A round fan guard needs its outermost hoop, the one that closes the corner between the guard's sloping face and its rim. Take the fan's axis and the outer face of the guard's mounting flange as datums. Sixteen 8 mm rods run straight out from the flange, centred on a radius of 500 mm, and start to bend inward 29 mm out; the hoop is fixed to their inner side. The next hoop, of 6 mm wire, is centred at radius 483.4 mm, 36.6 mm out. The fan's shroud has a collar of 488 mm outer radius that ends 25 mm out and must not be touched. No 12 mm finger may get through to the blades, and the hoop must take a 150 N push between two rods. It lives outdoors under a roof; 80 are needed yearly.

A hoop rolled from mild steel wire welds straight to the rods and is painted with them.

Between two rods the span is 194 mm. Held at both ends, a 6 mm wire sees 150 x 194 / 8 = 3,640 N mm, or 171 MPa. A 5 mm wire would see about 296 MPa and stay bent.

The wire's centre lies at radius 493.1 mm. That presses it 0.09 mm into the rods, as crossed wires sink when they are resistance-welded, and leaves 2.1 mm to the collar.

I set it 23 mm out from the flange. There it sits on the straight part of the rods, 3 mm short of the bend, and the slot to the next hoop is 10.7 mm. Its outer edge also stands 1 mm beyond the collar's, so the wider gap behind it, toward the flange, leads only to the collar's wall.

The part in build123d (millimetres):

```python
"""Guard ring J. Y is the fan's axis; the flange's outer face lies at y = 1655, and out from it is toward -Y."""

from build123d import *

GUARD_INNER = (355, 1556)
GUARD_OUTER = (500, 1618)
GUARD_RINGS = 10
GUARD_WIRE = 6
SPOKE_D = 8
GUARD_PITCH = 17.2
SET_DOWN = 0.09  # crossed wires sink into each other as they are welded
Z = Vector(0, 0, 1)


def disc(d, centre=(0, 0)):
    return Sketch([Pos(*centre) * Face(Wire.make_circle(d / 2))])


def guard_wire(k):
    """Radius and place of a ring. Rings lie inside the spokes: all but the last on their slope."""
    start, slope, off = Vector(GUARD_INNER), Vector(GUARD_OUTER) - Vector(GUARD_INNER), (SPOKE_D + GUARD_WIRE) / 2 - SET_DOWN
    centre = start + slope.normalized() * (5 + GUARD_PITCH * k) + Z.cross(slope.normalized()) * off if k < GUARD_RINGS - 1 else Vector(GUARD_OUTER[0] - off, GUARD_OUTER[1] + 14)
    return (centre.X, centre.Y)


k = 9

with BuildPart() as ring:
    revolve(disc(GUARD_WIRE, guard_wire(k)).face(), Axis.Y)

result = ring.part
```
